A sprung arm swings a robot's side brush out into corners. Your piece sits on a small gearmotor and draws the arm back in, through 40 degrees.

Datum is the end of the motor's shaft, heights upward. The shaft is 3 mm with a flat (2.5 mm across) and reaches up 8 mm to the bracket; two screw heads hang down to 6.7 mm, 4.5 mm either side of the axis. The arm's pivot is 32 mm away and parallel. The arm carries a PC-ABS rib that runs out from near its pivot, with its top at -0.5 mm; the arm's body begins at -5.6 mm. The chassis is open where you need to pass.

The spring loads the arm with 0.13 N m drawn in and 0.085 swung out. In a jam the motor gives 0.25 N m. The arm should stay in with the motor off. 200,000 a year.

A crank pin pushing on the rib needs no linkage, and lets the arm yield inward when it meets a wall. For 20 degrees either side of the centre line, the throw is 32 x sin 20 = 11 mm.

At each end of the stroke the crank stands almost square to the rib. The spring's push then passes within 5 degrees of the motor's axis and makes only about 0.004 N m, which the gearmotor's friction holds without current.

I choose acetal because the pin slides along PC-ABS. The pin is 5 mm across and reaches 4.4 mm down, so it overlaps the rib by 3.9 mm and clears the arm's body by 1.2 mm. In a jam at mid-stroke it sees 0.25 / 0.011 = 23 N, which bends its root with about 5 MPa. Near the ends of the stroke the crank pushes much harder: there it is mainly the pin's friction on the rib, at a coefficient of about 0.15, that holds the motor back, with a lever of some 2 mm in all. A jam there puts about 0.25 / 0.002 = 125 N on the pin and 26 MPa in its root, still well below acetal's yield at about 65 MPa. A 2 mm core keeps its wall even.

The web is 2.2 mm thick, which is too thin for a jam near the ends of the stroke. There the 125 N act along the crank, 3.55 mm below the middle of the web, and bend it with 125 x 3.55 = 444 N mm. On its width of 6.3 mm beside the pin that makes about 87 MPa, past acetal's yield, so the web would stay bent. It must be thickened upward to 3.5 mm, for which there is room below the screw heads: 125 x 4.2 = 525 N mm then make about 41 MPa. A 6 mm hub rises to 6 mm, just under the screw heads, and grips the shaft with a D-shaped bore 0.04 mm tight.

The model, in build123d:

```python
"""Arm crank."""

from math import acos, atan2, cos, degrees, hypot, radians, sin
from build123d import *

def toward(centre, radius, angle):
    return centre[0] + radius * cos(radians(angle)), centre[1] + radius * sin(radians(angle))


O = (0, 0)
DRAFT = 1.0
LOW_DRAFT = 0.6
TIGHT = 0.04
CRANK_THROW = 11
CRANK_PIN = 5


def poly(*points, r=0):
    face = Face(Wire.make_polygon([(x, y, 0) for x, y in points]))
    face = face if face.normal_at().Z > 0 else -face
    return Sketch() + (face.fillet_2d(r, face.vertices()) if r else face)


def rect(x0, x1, y0, y1, r=0):
    return poly((x0, y0), (x1, y0), (x1, y1), (x0, y1), r=r)


def discs(d, *centres):
    return Sketch() + [Face(Wire.make_circle(d / 2)).moved(Location(c)) for c in centres or [O]]


def link(p, r, q, s):
    """Two circles and the tangents between them."""
    way, open_by = degrees(atan2(q[1] - p[1], q[0] - p[0])), degrees(acos((r - s) / hypot(q[0] - p[0], q[1] - p[1])))
    a, b, c, d = toward(p, r, way + open_by), toward(p, r, way - open_by), toward(q, s, way - open_by), toward(q, s, way + open_by)
    edges = [Edge.make_three_point_arc(a, toward(p, r, way + 180), b), Edge.make_line(b, c), Edge.make_three_point_arc(c, toward(q, s, way), d), Edge.make_line(d, a)]
    return Sketch() + Face(Wire(edges))


def prism(sketch, z0, z1, draft=DRAFT, on=Plane.XY):
    """The sketch at height z0, drawn to z1; it narrows on the way by the draft."""
    way, solids = Vector(0, 0, 1 if z1 > z0 else -1), []
    for face in sketch.faces():
        solid = Solid.extrude(face.moved(Location((0, 0, z0))), (0, 0, z1 - z0))
        if draft:
            solid = solid.draft([f for f in solid.faces() if abs(f.normal_at().Z) < 0.5], Plane((0, 0, z0), z_dir=way), draft)
        solids.append(solid.moved(on.location))
    return solids[0] if len(solids) == 1 else Compound(solids)


def pad(sketch, z0, z1, draft=DRAFT, on=Plane.XY):
    add(prism(sketch, z0, z1, draft, on))


def pocket(sketch, z0, z1, draft=DRAFT, on=Plane.XY):
    add(prism(sketch, z0, z1, draft, on), mode=Mode.SUBTRACT)


def cored(d, centres, mouth, end, on=Plane.XY):
    """Holes that tapered pins leave in a moulding."""
    pocket(discs(d, *centres), mouth, end, LOW_DRAFT, on)


def d_shaft(more=0.0):
    return discs(3 + more) & rect(-2, 2, -2, 1 + more / 2)


with BuildPart() as crank:
    pad(link(O, 3.6, (CRANK_THROW, 0), CRANK_PIN / 2 + 0.5), 0, 2.2, 0)
    pad(discs(6), 2.2, 6)
    pad(discs(CRANK_PIN, (CRANK_THROW, 0)), 0, -4.4, LOW_DRAFT)
    cored(2, [(CRANK_THROW, 0)], 2.2, -3)
    pocket(d_shaft(-TIGHT), 0, 6, 0)

result = crank.part
```
